Outer cover of the latch niche in a vacuum robot's dust bin. It guides the latch and carries its spring.
- Datum: robot's centre at floor level, y rearward; mm.
- Bin: niche 60 wide, back wall y 144 at z 10 and leaning forward by 0.6° toward the top, lower edge z 28; outer face about R163, leaning out by 0.6° toward the top. The bin's lid closes the niche at z 68.6.
- Bin boss on the middle line at y 151.5: top z 26.7, 3.2 hole, screw-head seat 2 lower, reached from below.
- Latch: a slider 18 wide, y 143.8 to 160.7, z 47 to 66, that moves down by 3.7. Its thumb pad is 14 wide, z 53.7 to 63, and must be reached from outside.
- Spring: 5.6 outside, 4.6 inside, 10 long at rest, under the latch at y 151.5.
- Thumb force about 5 N; the bin is rinsed now and then.
- 50,000 a year.

One screw from below is enough. The lid keeps the panel's top edge from rising, and if the panel is pulled outward, its lower edge lands on the bin after 0.1 mm. The panel is PC-ABS, injection moulded, with a 2 mm wall that continues the bin's curve and lean. It is 0.25 mm short of the niche on each side.

The screw, the spring and the latch share the middle line, so one post serves all three. It stands on the boss at z 26.7 and takes 7.5 mm of a 9.5 mm screw. At z 37 it is the spring's seat, with a 4.2 mm peg to centre the coil. A short shelf ties the post to the wall.

Two upright ribs guide the slider with 0.1 to 0.35 mm on each side. They open slightly toward the top because of the draft, so the latch runs free.

The window is 14.6 mm wide and runs from z 50 to 63. The pad's upper edge meets the window at rest and its lower edge after 3.7 mm, so the window is both stops. A slide in the mould forms it.

CAD program (FreeCAD, mm):

```python
"""Rear panel."""

import math
import FreeCAD as App
import Part
from FreeCAD import Vector

DRAFT = 0.6
PILOT = 2.3
POST = 6.0
LUG = 2.0
BODY_R = 163.5
CLEAR = 10  # underside above the floor
BIN_Z = 68.6
PANEL_SCREW_Y, PANEL_SEAT_Z, PANEL_X, PANEL_Z = 151.5, 24.7, 30, 28
NICHE_Y = 144
LATCH_FACE = 160.65
LATCH_Z = (47, 66)


def lean(height, draft=DRAFT):
    return height * math.tan(math.radians(draft))


def rounded_rect(x0, x1, y0, y1, radius, z):
    """A closed wire at height z."""
    corners = [(x1 - radius, y0 + radius, 270), (x1 - radius, y1 - radius, 0),
               (x0 + radius, y1 - radius, 90), (x0 + radius, y0 + radius, 180)]
    arcs = [Part.makeCircle(radius, Vector(x, y, z), Vector(0, 0, 1), a, a + 90) for x, y, a in corners]
    edges = []
    for i, arc in enumerate(arcs):
        following = arcs[(i + 1) % 4]
        edges += [arc, Part.makeLine(arc.valueAt(arc.LastParameter), following.valueAt(following.FirstParameter))]
    return Part.Wire(edges)


def drafted_rect(x0, x1, y0, y1, z0, z1, draft=DRAFT):
    """A block from z0 up to z1. The rectangle holds at z0, and the sides lean in toward z1 by the draft."""
    d = lean(z1 - z0, draft)
    # a wedge tapers along its y, so it is stood up afterwards
    wedge = Part.makeWedge(x0, z0, -y1, -y1 + d, x0 + d, x1, z1, -y0, -y0 - d, x1 - d)
    return wedge.rotated(Vector(0, 0, 0), Vector(1, 0, 0), 90)


def drafted_disc(radius, z0, z1, draft=DRAFT, at=(0, 0)):
    return Part.makeCone(radius, radius - lean(z1 - z0, draft), z1 - z0, Vector(at[0], at[1], z0))


def cored(at, diameter, mouth, end, lead=0.3):
    """Core pin of a tapered pilot hole, with a lead-in at the mouth."""
    r = diameter / 2
    entry = Part.makeCone(r + 2 * lead, r, 2 * lead, Vector(at[0], at[1], mouth - lead))
    pin = Part.makeCone(r, r - lean(end - mouth), end - mouth - lead, Vector(at[0], at[1], mouth + lead))
    return entry.fuse(pin)


def bin_lean(z):
    """How far the bin's drafted walls stand out at that height."""
    return lean(z - CLEAR + 1)


def panel_body():
    z0, z1 = PANEL_Z + 0.1, BIN_Z - 0.1
    disc = drafted_disc(BODY_R - 0.6 + bin_lean(PANEL_Z), z0, z1, -DRAFT)
    return disc.common(drafted_rect(-PANEL_X + 0.25, PANEL_X - 0.25, NICHE_Y + 0.6, 170, z0, z1, -DRAFT))


def latch_window():
    z0, z1 = LATCH_Z[0] + 3, LATCH_Z[1] - 3
    d = lean(BODY_R + 1 - LATCH_FACE)
    inner = rounded_rect(-7.3, 7.3, z0, z1, 1.5, -LATCH_FACE)
    outer = rounded_rect(-7.3 - d, 7.3 + d, z0 - d, z1 + d, 1.5 + d, -BODY_R - 1)
    return Part.makeLoft([outer, inner], True, True).rotated(Vector(0, 0, 0), Vector(1, 0, 0), 90)


screw = (0, PANEL_SCREW_Y)
foot = Part.makeBox(24, 170 - NICHE_Y, 3, Vector(-12, NICHE_Y, PANEL_Z - 1))
guides = [drafted_rect(x0, x1, NICHE_Y + 1.5, 170, PANEL_Z, BIN_Z) for x0, x1 in ((8.95, 11), (-11, -8.95))]
hollow = drafted_disc(BODY_R - 2.6 + bin_lean(PANEL_Z), PANEL_Z - 0.5, BIN_Z + 1, -DRAFT)
for keep in [foot] + guides:
    hollow = hollow.cut(keep)
panel = panel_body().cut(hollow)

post = drafted_disc(POST / 2 + 0.2, PANEL_Z + 1, LATCH_Z[0] - 10, at=screw)
lug_z = PANEL_SEAT_Z + LUG
lug = Part.makeCylinder(POST / 2 + 0.2, PANEL_Z + 1 - lug_z, Vector(screw[0], screw[1], lug_z))
peg = drafted_disc(2.1, LATCH_Z[0] - 10, LATCH_Z[0] - 7.5, 5, screw)  # peg for the spring
panel = panel.multiFuse([post, lug, peg]).removeSplitter()

panel = panel.cut(latch_window())
panel = panel.cut(cored(screw, PILOT, lug_z, LATCH_Z[0] - 11.5))

result = panel.removeSplitter()
Part.show(result)
```
